A gearmotor drives a clutch through a jaw coupling with an elastic spider between two identical halves; you have the half. Each curtain motor takes two, so 100,000 a year.

The two shaft stubs face each other on one axis. Both are 8 mm with flats 6 mm apart, 6.3 mm long with a 0.4 mm chamfer at the tip, and each ends in a round shoulder that the half sits against. The shoulders are 19.2 mm apart. The spider needs 6.2 mm between the halves' inner faces and works between radii of 8 and 12 mm, with three jaws from each side.

Peak torque is 1.6 N m both ways at 100 rpm, in a dry, closed cover. The stub on the clutch side is soft metal, so keep the pressure on its flats under 70 MPa.

With 19.2 mm between shoulders and 6.2 mm for the spider, each half is 6.5 mm long. The bore runs right through and covers the whole stub, of which 5.9 mm bears behind the chamfer. At 1.6 N m the flats see 1.5 × 1,600 / (7 × 5.9) = 58 MPa, under the limit of 70.

Jaws, disc and double-D bore all lie along one axis, so the part can be pressed and sintered in steel with no machining. The bore has 0.06 to 0.08 mm of play, which retaining compound fills.

Three jaws, each 34 degrees wide, stand 5.5 mm high on a 24 mm disc. They end 0.7 mm short of the other half. Six jaws then leave gaps of 26 degrees for the spider's legs. Each jaw carries 1.6 / (3 × 0.010) = 53 N. The disc is 2.5 mm thick, and behind it a 12 mm boss carries the bore to full length.

CAD program (build123d, mm):

```python
"""Coupling hub. Z = 0 is the face that carries the jaws."""

from build123d import *

SHAFT_D = 8
DRIVE_AF = 6
HUB_D, HUB_H, HUB_BOSS_D, HUB_DISC = 24, 6.5, 12, 2.5
JAWS = 3
JAW_R = 8
JAW_H = 5.5
JAW_ANGLE = 34


def double_d(diameter, across):
    with BuildSketch() as section:
        Circle(diameter / 2)
        Rectangle(2 * diameter, across, mode=Mode.INTERSECT)
    return section.sketch


def sectors(count, inner, outer, angle, start=0):
    """Evenly spaced pieces of a ring, each as wide as angle."""
    with BuildSketch() as one:
        with BuildLine():
            inside = CenterArc((0, 0), inner, -angle / 2, angle)
            outside = CenterArc((0, 0), outer, -angle / 2, angle)
            Line(inside @ 0, outside @ 0)
            Line(inside @ 1, outside @ 1)
        make_face()
    with BuildSketch() as ring:
        with PolarLocations(0, count, start):
            add(one.sketch)
    return ring.sketch


def prism(sketch, start, end, taper=0):
    """A sketch extruded from one height to another; taper is the draft by which it narrows on the way."""
    way = Vector(0, 0, 1 if end > start else -1)
    solids = []
    for face in sketch.faces():
        with BuildPart() as feature:
            extrude(face.moved(Pos(Z=start)), abs(end - start), dir=way)
            if taper:
                draft(feature.faces().filter_by(Axis.Z, reverse=True), Plane((0, 0, start), z_dir=way), taper)
        solids.append(feature.solid())
    return Part(solids)


def rod(diameter, start, end, taper=0, at=(0, 0)):
    """A round boss or core."""
    with BuildSketch() as section:
        with Locations(at):
            Circle(diameter / 2)
    return prism(section.sketch, start, end, taper)


def drive_bore():
    return double_d(SHAFT_D + 0.06, DRIVE_AF + 0.08)


def hub_jaws():
    with BuildSketch() as jaws:
        add(sectors(JAWS, JAW_R, HUB_D, JAW_ANGLE))
        Circle(HUB_D / 2, mode=Mode.INTERSECT)
    return jaws.sketch


with BuildPart() as hub:
    add(rod(HUB_D, 0, -HUB_DISC))
    add(rod(HUB_BOSS_D, -HUB_DISC, -HUB_H))
    extrude(hub_jaws(), JAW_H)
    extrude(drive_bore(), -HUB_H, mode=Mode.SUBTRACT)

result = hub.part
```
